- 160 needed a year, four to each lifting trolley.
- Job: join one eye of a hydraulic cylinder to a pair of lugs, and come out again for service.
- Lugs: two steel plates, each 10 mm thick, 64 mm apart inside and 84 mm over their outer faces, with 25 mm reamed holes in line.
- Eye: 62 mm wide, 25 mm bore, with a spherical bearing at its middle. The swivelling happens at the eye.
- Load: up to 14.7 kN across the pin, at mid-span. The direction reverses in use, and any looseness shows as rocking of a long arm.
- Access from either side of the lugs.
- Dusty halls, some oil.

Rocking decides the fit. The shank is 24.96 mm in 25 mm holes, so only 0.04 mm is free in the lugs, and as much in the eye, when the load reverses.

Taken as a beam between lug centres, 74 mm apart, the pin sees 14.7 kN × 74 / 4 = 272 N m. That is about 180 MPa, well within heat-treated 42CrMo4, which needs no hardening after machining.

A 32 mm head, 4 mm thick, stops it at one lug. The shank is 84.5 mm long, half a millimetre more than the lugs' outside width. A washer screwed to its end therefore retains the pin without squeezing the lugs together.

The M8 thread for that screw is 16 mm deep, and even its core hole ends far from mid-span, where bending peaks. Head and shank are turned from bar, the end is tapped, and blackening hardly changes the fit.

The model, in CadQuery:

```python
"""Ram pin."""

import cadquery as cq

PITCH = {3: 0.5, 4: 0.7, 5: 0.8, 6: 1, 8: 1.25, 12: 1.75}
LEAD_IN = 0.5
END_THREAD = 16  # depth of the M8 thread in the end away from the head
LUG_T = 10
PIN_D = 25
END_PLAY = 0.5
EYE_W = 62
LUG_X = EYE_W / 2 + 1
RAM_PIN_HALF, RAM_HEAD_D, RAM_HEAD_T, RAM_PLAY = LUG_X + LUG_T, 32, 4, 0.04


def blind_thread(body, d, depth):
    """The room of a tapped hole: the thread, and the core drill three pitches further."""
    for size, deep in ((d, depth), (d - PITCH[d], depth + 3 * PITCH[d])):
        body = body.faces(">Z").workplane(origin=(0, 0, 0)).hole(size, deep)
    return body


part = (
    cq.Workplane("XY")
    .circle(RAM_HEAD_D / 2)
    .extrude(RAM_HEAD_T)
    .edges("%CIRCLE")
    .chamfer(LEAD_IN)
    .faces(">Z")
    .workplane(origin=(0, 0, 0))
    .circle((PIN_D - RAM_PLAY) / 2)
    .extrude(2 * RAM_PIN_HALF + END_PLAY)
    .faces(">Z")
    .edges()
    .chamfer(LEAD_IN)
)

result = blind_thread(part, 8, END_THREAD)
```
